Two front posts carry the column of a bakery machine, so 120 are needed a year. Heights are from the post's foot, which stands on a hollow stainless cabinet rail 50 mm wide. The roof sheet lies on the post at 550 mm, and 40 mm high roof rails meet its top from the side and from behind. On the worse-loaded post, an arm 40 mm wide and 60 mm high meets the front face, its top level with the post's; 20 kg hangs from it 550 mm in front. A drive plate, 80 mm high and centred at 241.5 mm, sits on the same face. Its drive pushes and pulls to front and rear with up to 500 N at 341 mm. Skins and a 50 mm cross rail, centred at 233.5 mm, join the posts; a control box stands outside. Behind the worse-loaded post, 190 mm from middle to middle, stands a rear post of the same tube, and a 1.5 mm side skin, whole up to 350 mm, is welded to both. The machine is wiped wet.

I first treat the post as if it stood alone, though the roof rails help it. The hanging load gives 200 N x 575 mm = 115 N m about its middle, and the drive 500 N x 341 mm = 170 N m.

A 50 x 50 x 2 mm tube in 304 has a section modulus of 5,900 mm³, so the two together make about 48 MPa, far below the 210 MPa at which 304 yields. But the drive's part reverses at every stroke and swings by 2 x 29 = 58 MPa. That is too much for a fillet-welded tube end over millions of strokes, for which handbooks give about 40 MPa. So the foot's weld relies on the side skin, which makes one deep beam of this post and the rear one: 170 N m / 190 mm = 900 N up or down in each, on 384 mm² of steel. That is 2.3 MPa, a swing of about 5 MPa, which is low enough. The 50 mm width also puts the post's side walls directly over those of the rail below, so the load doesn't have to pass through the middle of a thin top wall.

Stainless needs no paint, which wet cloths would lift at the welds. The piece is one square saw cut at each end, 550 mm apart. I leave out holes: everything that meets the post is welded to it, and a closed wall has no openings for flour.

The model, in CadQuery:

```python
"""Column post."""

import cadquery as cq

SKIN = 1.5
TUBE, TUBE_WALL, TUBE_R = 50, 2, 2
CAB_TOP = 668
COL_TOP = 1218
FRAME_TOP, POST_TOP = CAB_TOP - SKIN, COL_TOP - SKIN


def box_tube(length, w=TUBE, h=TUBE, wall=TUBE_WALL, r=TUBE_R):
    """A length of hollow section, up Z from 0."""
    tube = cq.Workplane("XY").rect(w, h).extrude(length).edges("|Z").fillet(r)
    bore = cq.Workplane("XY").rect(w - 2 * wall, h - 2 * wall).extrude(length)
    if r > wall:
        bore = bore.edges("|Z").fillet(r - wall)
    return tube.cut(bore)


def make_column_post():
    return box_tube(POST_TOP - FRAME_TOP)


result = make_column_post()
```
